- This part bolts a servo motor to its machine and carries the front bearing and shaft seal.
- Datum: mounting face; distances run back into the motor.
- Machine side: spigot 110 j6, 3.5 mm high; four 9 mm holes on a 130 mm circle. Nothing may stand proud of the mounting face outside the spigot.
- Housing: a cross 115 mm across, with arms 76 mm wide and inner corners of 9 mm radius; joint face at 11 mm, bore 105 mm and at least 6 mm deep, eight M4 threads at (±51.5, ±32) and (±32, ±51.5), one 3 mm dowel at (−43, 35.5).
- Bearing: 52 mm outside, 15 wide, from 10 to 25 mm, held both ways; up to 1,010 N radial.
- Seal: 38 mm outside, 4 wide, on a 29 mm collar that widens to 32.5 mm between 8.5 and 10 mm.
- Behind, the winding (73.6 mm inside) starts at 20 mm and the rotor's 68 mm disc at 31 mm.
- IP54, flour dust, up to about 110 °C. 3,000 a year.

With 3,000 a year and this many levels on both sides, a die-casting in A380 pays. Only the mating faces and fits are turned: spigot, mounting and joint faces, pilot, and the seats of bearing and seal.

Even walls keep the casting sound. A 101 mm recess in front leaves a 3 mm web, stiffened by six ribs. Fifteen cored pockets on the joint side thin the rim to 3 mm where the housing covers it.

The bearing boss is 60 mm across, 4 mm thick round the 52 mm bore. It ends at 29.5 mm, 1.5 mm short of the rotor's disc. The bearing sits between a shoulder and a circlip groove. The seal goes in from inside, behind a lip with a 29.6 mm bore that shields it from dust.

The M4 heads sit in counterbores 7 mm deep, so heads 4 mm high end 3 mm below the mounting face. A groove in the pilot squeezes a 1.5 mm O-ring to 1.15 mm.

The model, in CadQuery:

```python
"""Front flange."""

from math import radians, tan
import cadquery as cq

DRAFT, CORE_DRAFT, CAST_R = 1.5, 3, 0.6
STOCK = 0.5  # left on a casting for turning
GATE_STOCK = 0.8  # on the joint face through which a casting is gated
LEAD_IN = 0.5
PILOT_PLAY = 0.05
CLEARANCE = {3: 3.4, 4: 4.5}
GROOVE_W = 2.1
GROOVE_DEPTH = 1.15
FLANGE_W, FLANGE_T, FLANGE_CLIP, FLANGE_EDGE_R = 116, 11, 11.5, 3
SPIGOT_D, SPIGOT_H = 110, 3.5  # IEC 60072 FF130, j6
MOUNT_PCD, MOUNT_D = 130, 9  # IEC 60072 FF130
RECESS_D, RECESS_FLOOR = 101, 6.5
HUB_D, HUB_FACE, HUB_BORE, HUB_CHAMFER = 63, 2, 29.6, 0.3
RIBS, RIB_W, RIB_TOP = 6, 3, 3
FRAME_SCREW = (51.5, 32)
FRAME_SCREWS = [(a * u, b * v) for u, v in (FRAME_SCREW, FRAME_SCREW[::-1]) for a in (1, -1) for b in (1, -1)]
FLANGE_CBORE_D, FLANGE_SEAT = 8, 7
FRONT_PILOT_D, FRONT_PILOT_END, FRONT_GROOVE_AT, PILOT_BORE = 105, 17, 12.8, 96
SEAL_D, SEAL_AT, SEAL_W = 38, 4, 4
FRONT_BEARING, FRONT_BEARING_AT = (25, 52, 15), 10  # 6205
FRONT_BEARING_END = FRONT_BEARING_AT + FRONT_BEARING[2]
FRONT_RELIEF_D, FRONT_BOSS_D, FRONT_BOSS_END, FLANGE_WEB = 45, 60, 29.5, 3
BORE_CLIP_GROOVE, BORE_CLIP_T = 55, 2  # DIN 472
DOWEL_AT = (-43, 35.5)
DOWEL_L = 10
DOWEL_HOLE = 3.1
SIDE_POCKET, EAR_POCKET, POCKET_FLOOR = [(55.5, 13), (55.5, 26), (48.2, 26), (52.9, 13)], [(46, 29), (46, 36.8), (40, 36.8)], 3


def outline(points):
    """A closed outline; a third number rounds that corner."""
    corners = [p[:2] for p in points]
    shape = cq.Sketch().polygon(corners + corners[:1])
    for p in points:
        if len(p) > 2:
            shape = shape.vertices(cq.selectors.NearestToPointSelector((p[0], p[1], 0))).fillet(p[2]).reset()
    return shape


def half_section(points):
    """The half section of a round piece, as (radius, z)."""
    return cq.Workplane("XZ").placeSketch(outline(points))


def lean(depth, angle):
    return depth * tan(radians(angle))


def drilled(d, depth):
    """A drilled hole with its point, from z = 0 down."""
    return half_section([(0, 0), (d / 2, 0), (d / 2, -depth), (0, -depth - lean(d / 2, 20))]).revolve()


def drafted(plan, start, end, angle=DRAFT):
    """A prism that has that plan at z = start, and narrows toward z = end."""
    prism = cq.Workplane("XY").placeSketch(plan).extrude(abs(end - start), taper=angle)
    if end < start:
        prism = prism.mirror("XY")
    return prism.translate((0, 0, start))


def inside_corners(casting):
    """The sharp inside edges of a casting."""
    solid, corners = casting.solids().val(), []
    for edge in solid.Edges():
        faces, middle = edge.ancestors(solid, "Face").Faces(), edge.positionAt(0.5)
        a, b = faces[0].normalAt(middle), faces[-1].normalAt(middle)
        if a.getAngle(b) > radians(15) and solid.isInside(middle + (a - b).normalized() * 0.05):
            corners.append(edge)
    return corners


def sealed_pilot(d, root, groove, tip):
    """The outside of a pilot with its O-ring groove and lead-in, from the joint face to the tip."""
    r, floor = (d - PILOT_PLAY) / 2, d / 2 - GROOVE_DEPTH
    near, far = groove, groove + GROOVE_W
    return [(r, root), (r, near), (floor, near), (floor, far), (r, far), (r, tip - LEAD_IN), (r - LEAD_IN, tip)]


def flange_plan():
    w, c = FLANGE_W / 2, FLANGE_W / 2 - FLANGE_CLIP
    corners = [(w, -c), (w, c), (c, w), (-c, w), (-w, c), (-w, -c), (-c, -w), (c, -w)]
    return outline([(x, y, FLANGE_EDGE_R) for x, y in corners])


def core_pocket(corners, mouth, floor):
    pocket = drafted(outline([(x, y, 1.2) for x, y in corners]), mouth, floor, CORE_DRAFT)
    return pocket.faces("<Z").edges().fillet(CAST_R).mirror("XZ", union=True)


def core_pockets(mouth, floor):
    """Pockets that thin the rim of a casting where the housing covers it; the dowel takes the place of one."""
    pockets = []
    for corners in (SIDE_POCKET, EAR_POCKET):
        pair = core_pocket(corners, mouth, floor)
        for angle in (0, 90, 180, 270):
            pockets += pair.rotate((0, 0, 0), (0, 0, 1), angle).solids().vals()
    dowel = cq.Vector(*DOWEL_AT, mouth)
    return cq.Compound.makeCompound(sorted(pockets, key=lambda pocket: (pocket.Center() - dowel).Length)[1:])


def cast_front_flange():
    """The flange as it leaves the die, parted at its joint face."""
    face, back, bore = -SPIGOT_H - STOCK, FLANGE_T + GATE_STOCK, FRONT_BEARING[1] / 2 - STOCK
    recess, web = RECESS_D / 2, RECESS_FLOOR + FLANGE_WEB
    flange = drafted(flange_plan(), FLANGE_T, -STOCK).union(drafted(flange_plan(), FLANGE_T, back))
    flange = flange.cut(cq.Workplane("XY", origin=(0, 0, face)).circle(recess + 2).extrude(back - face))
    flange = flange.union(half_section([
        (HUB_BORE / 2 - STOCK, HUB_FACE), (HUB_D / 2, HUB_FACE, 1), (HUB_D / 2 + 1.5, RECESS_FLOOR, 1.5), (recess - 1, RECESS_FLOOR, 2.5), (recess, face),
        (SPIGOT_D / 2 + STOCK, face), (SPIGOT_D / 2 + STOCK + 0.2, -STOCK), (SPIGOT_D / 2 + STOCK + 0.2, back),
        (FRONT_PILOT_D / 2 + STOCK + 0.2, back), (FRONT_PILOT_D / 2 + STOCK, FRONT_PILOT_END + STOCK), (PILOT_BORE / 2, FRONT_PILOT_END + STOCK), (PILOT_BORE / 2 - 0.6, web, 1.5),
        (FRONT_BOSS_D / 2 + 0.5, web, 0.8), (FRONT_BOSS_D / 2, FRONT_BOSS_END + STOCK), (bore, FRONT_BOSS_END + STOCK), (bore - 0.6, FRONT_BEARING_AT + STOCK, CAST_R),
        (FRONT_RELIEF_D / 2 - STOCK, FRONT_BEARING_AT + STOCK), (FRONT_RELIEF_D / 2 - STOCK - 0.3, SEAL_AT + SEAL_W + STOCK, 1),
        (SEAL_D / 2 - STOCK, SEAL_AT + SEAL_W + STOCK), (SEAL_D / 2 - STOCK - 0.4, SEAL_AT + STOCK, 1), (HUB_BORE / 2 - STOCK - 0.3, SEAL_AT + STOCK)]).revolve())
    rib = (
        cq.Workplane("YZ", origin=(HUB_D / 2 - 2, 0, 0))
        .placeSketch(outline([(-RIB_W / 2, RIB_TOP, 0.7), (RIB_W / 2, RIB_TOP, 0.7), (RIB_W / 2 + 0.6, RECESS_FLOOR + 1), (-RIB_W / 2 - 0.6, RECESS_FLOOR + 1)]))
        .extrude(recess - HUB_D / 2 + 3)
    )
    for i in range(RIBS):
        flange = flange.union(rib.rotate((0, 0, 0), (0, 0, 1), 30 + i * 360 / RIBS))
    flange = flange.newObject(inside_corners(flange)).fillet(CAST_R)
    return flange.cut(core_pockets(back, POCKET_FLOOR))


FLANGE_FRONT = [(SPIGOT_D / 2 - 0.8, -SPIGOT_H), (SPIGOT_D / 2, -SPIGOT_H + 0.8), (SPIGOT_D / 2, 0)]
FLANGE_PILOT = sealed_pilot(FRONT_PILOT_D, FLANGE_T, FRONT_GROOVE_AT, FRONT_PILOT_END)
FLANGE_BORE = [(FRONT_BEARING[1] / 2 + LEAD_IN, FRONT_BOSS_END), (FRONT_BEARING[1] / 2, FRONT_BOSS_END - 1), (FRONT_BEARING[1] / 2, FRONT_BEARING_AT),
               (FRONT_RELIEF_D / 2, FRONT_BEARING_AT), (FRONT_RELIEF_D / 2, SEAL_AT + SEAL_W), (SEAL_D / 2 + 0.3, SEAL_AT + SEAL_W), (SEAL_D / 2, SEAL_AT + SEAL_W - 0.8),
               (SEAL_D / 2, SEAL_AT), (HUB_BORE / 2, SEAL_AT), (HUB_BORE / 2, HUB_FACE + HUB_CHAMFER), (HUB_BORE / 2 + HUB_CHAMFER, HUB_FACE)]

out, inside = FLANGE_W, PILOT_BORE / 2 - 2
front_cut = half_section([(inside, -SPIGOT_H - 1), (inside, -SPIGOT_H), *FLANGE_FRONT, (out, 0), (out, -SPIGOT_H - 1)]).revolve()
back_cut = half_section([(out, FLANGE_T), *FLANGE_PILOT, (inside, FRONT_PILOT_END), (inside, FRONT_BOSS_END), *FLANGE_BORE, (HUB_BORE / 2 + HUB_CHAMFER, 0), (0, 0),
                         (0, FRONT_BOSS_END + 1), (out, FRONT_BOSS_END + 1)]).revolve()
clip_groove = cq.Workplane("XY", origin=(0, 0, FRONT_BEARING_END)).circle(BORE_CLIP_GROOVE / 2).extrude(BORE_CLIP_T + 0.15)
flange = cast_front_flange().cut(front_cut).cut(back_cut).cut(clip_groove)

from_front = cq.Workplane(cq.Plane(origin=(0, 0, 0), xDir=(1, 0, 0), normal=(0, 0, -1)))
flange = (
    flange.copyWorkplane(from_front)
    .polarArray(MOUNT_PCD / 2, 45, 360, 4)
    .cskHole(MOUNT_D, MOUNT_D + 2 * LEAD_IN, 90, depth=FLANGE_T + 1)
)
flange = (
    flange.copyWorkplane(from_front)
    .pushPoints(FRAME_SCREWS)
    .cboreHole(CLEARANCE[4], FLANGE_CBORE_D, FLANGE_SEAT, depth=FLANGE_T + 1)
)
flange = flange.cut(drilled(DOWEL_HOLE, DOWEL_L / 2 + 0.5).translate((*DOWEL_AT, FLANGE_T)))

result = flange
```
